A spill tray under a disinfectant canister is a folded stainless channel, 1 thick, 296 wide and 88 high outside, open at both ends. Each end must be closed so that it holds liquid to the brim, and the tray must be held to the cabinet's floor there. Measured outward from the closure's inner face, an M4 stud stands in the floor at 10, on the tray's centreline, and the floor is flat as far as 31. The stud's nut has a captive washer of 10 mm diameter. A full tray pushes on each end with about 11 N. Cabinet welding can shift the stud by up to 1 mm. With two to a kiosk, 400 are needed a year.

Closing and holding down can be done by one piece with one bend. The plate matches the channel at 296 x 88 and is TIG welded round its edge. It is 1 mm 304 like the channel, so both melt alike under the torch and resist the disinfectant; the tray is passivated after welding.

The lower edge folds outward as an 18 mm foot that drops over the stud. The hole is thus outside the tray, and no fastener pierces the part that holds liquid. A 6 mm hole on the M4 stud gives 1 mm of play all round, which takes up the stud's shift; even then the nut's washer covers the hole. The foot ends at 19, well within the flat floor, and its corners are rounded to 5 mm for the hands that reach in.

The model, in OpenSCAD:

```openscad
// Tray end.

$fn = 96;

LINER = 1;    // the sheet's thickness
LINER_R = 1;  // the sheet's inside bend radius
STUD_HOLE = 5;
TRAY_W = 296;
TRAY_H = 88;
TRAY_FOOT = 18;
FOOT_R = 5;   // the foot's free corners

eps = 0.01;

function arc(centre, r, from, to, steps = $fn / 4) =
    [for (i = [0 : steps])
        let (a = from + (to - from) * i / steps)
        centre + r * [cos(a), sin(a)]];

// The section of the folded strip: the wall rises from the bend, the foot runs along +x.
module folded(height, depth, thickness, radius) {
    outer = radius + thickness;
    centre = [outer, outer];
    polygon(concat(
        [[0, height]],
        arc(centre, outer, 180, 270),
        [[depth, 0], [depth, thickness]],
        arc(centre, radius, 270, 180),
        [[thickness, height]]
    ));
}

// What a fillet takes off a corner that points to +x +y, from the centre of its arc.
module corner_waste(r) {
    difference() {
        square(r + eps);
        circle(r);
    }
}

difference() {
    rotate([90, 0, 90])
        linear_extrude(TRAY_W, center = true)
            folded(TRAY_H, LINER + TRAY_FOOT, LINER, LINER_R);

    translate([0, 0, -eps])
        linear_extrude(LINER + 2 * eps) {
            for (side = [0, 1])
                mirror([side, 0])
                    translate([TRAY_W / 2 - FOOT_R, LINER + TRAY_FOOT - FOOT_R])
                        corner_waste(FOOT_R);

            translate([0, LINER + TRAY_FOOT / 2])
                circle(d = STUD_HOLE + 1);
        }
}
```
